- A fixed pull for a desk. Two on the front rail of the roll-top are used to push it up and draw it down; one on each of two small drawers is pulled straight out.
- It sits on a wooden face, flat but for two 3 mm grooves on the roll, and its screw comes from behind: M4, 30 mm long, countersunk flush. The wood is 18 mm thick on the roll and 20 mm on the drawers, so 12 or 10 mm of thread stands out.
- Worst load: half of the roll's 45 N, about 23 N, sideways at the head.
- It should be gripped by fingertips from any side, and not mark the wood.
- Visible, and touched every day.
- Four to a desk, 240 a year.

A round knob can be gripped from any side and needs no lining up, so this is a turned part. I use free-cutting C360 brass, from bar.

The head is 26 mm across and the neck 10 mm, which gives the fingertips 8 mm to hook behind. The whole stands 24 mm high. The base spreads to 16 mm, so a sideways push is spread over the wood and not taken by the screw alone. With 23 N acting 20 mm up, the moment is 460 N·mm. On the neck, bored for the thread, that is about 5 MPa.

The thread is M4, tapped 14 mm deep in a 17 mm hole. That takes the longer 12 mm of screw without bottoming, so the knob always pulls up tight. The shallow domed top leaves no sharp edge in the middle of the face. The front corner of the 26 mm rim is just where the fingertips close, and left square it would be a sharp edge under them every day, so it is rounded to 0.5 mm. The other outer edges are broken by 0.2 mm.

CAD program (CadQuery, mm):

```python
"""Knob."""

import math

import cadquery as cq

KNOB = [(8, 0), (8, 2), (5, 6), (5, 10), (13, 18), (13, 21), (11.5, 21), (11.5, 22), (9.5, 22), (9.5, 22.5), (0, 24)]
KNOB_TAP, KNOB_DRILL = 14, 17  # M4
RIM, RIM_ROUND = 5, 0.5  # front corner of the rim, by its place in KNOB
EDGES, EDGE_BREAK = (0, 1, 4, 7, 9), 0.2  # the other outer edges


def cut(i, size):
    """The points where the round or break of a corner meets its two sides."""
    at, sides = KNOB[i], (KNOB[i - 1] if i else (0, 0), KNOB[i + 1])
    return [
        tuple(a + (b - a) * size / math.dist(at, side) for a, b in zip(at, side))
        for side in sides
    ]


def profile(corners):
    """The outline through these corners, with the outer edges broken."""
    return [p for i in corners for p in (cut(i, EDGE_BREAK) if i in EDGES else [KNOB[i]])]


below, above = profile(range(RIM)), profile(range(RIM + 1, len(KNOB) - 1))
round_start, round_end = cut(RIM, RIM_ROUND)
round_mid = tuple(c - RIM_ROUND * (1 - math.sqrt(0.5)) for c in KNOB[RIM])

# domed top: an arc centred on the axis, level at its crown
rim, crown = above[-1], KNOB[-1]
rise = crown[1] - rim[1]
dome_r = (rim[0] ** 2 + rise**2) / (2 * rise)
half = math.asin(rim[0] / dome_r) / 2
dome_mid = (dome_r * math.sin(half), crown[1] - dome_r * (1 - math.cos(half)))

result = (
    cq.Workplane("XZ")
    .polyline([*below, round_start])
    .threePointArc(round_mid, round_end)
    .polyline([round_end, *above])
    .threePointArc(dome_mid, crown)
    .lineTo(0, 0)
    .close()
    .revolve(360, (0, 0), (0, 1))
    .faces("<Z")
    .workplane(origin=(0, 0, 0))
    .hole(4, KNOB_TAP)
    .faces("<Z")
    .workplane(origin=(0, 0, 0))
    .hole(3.3, KNOB_DRILL)
)
```
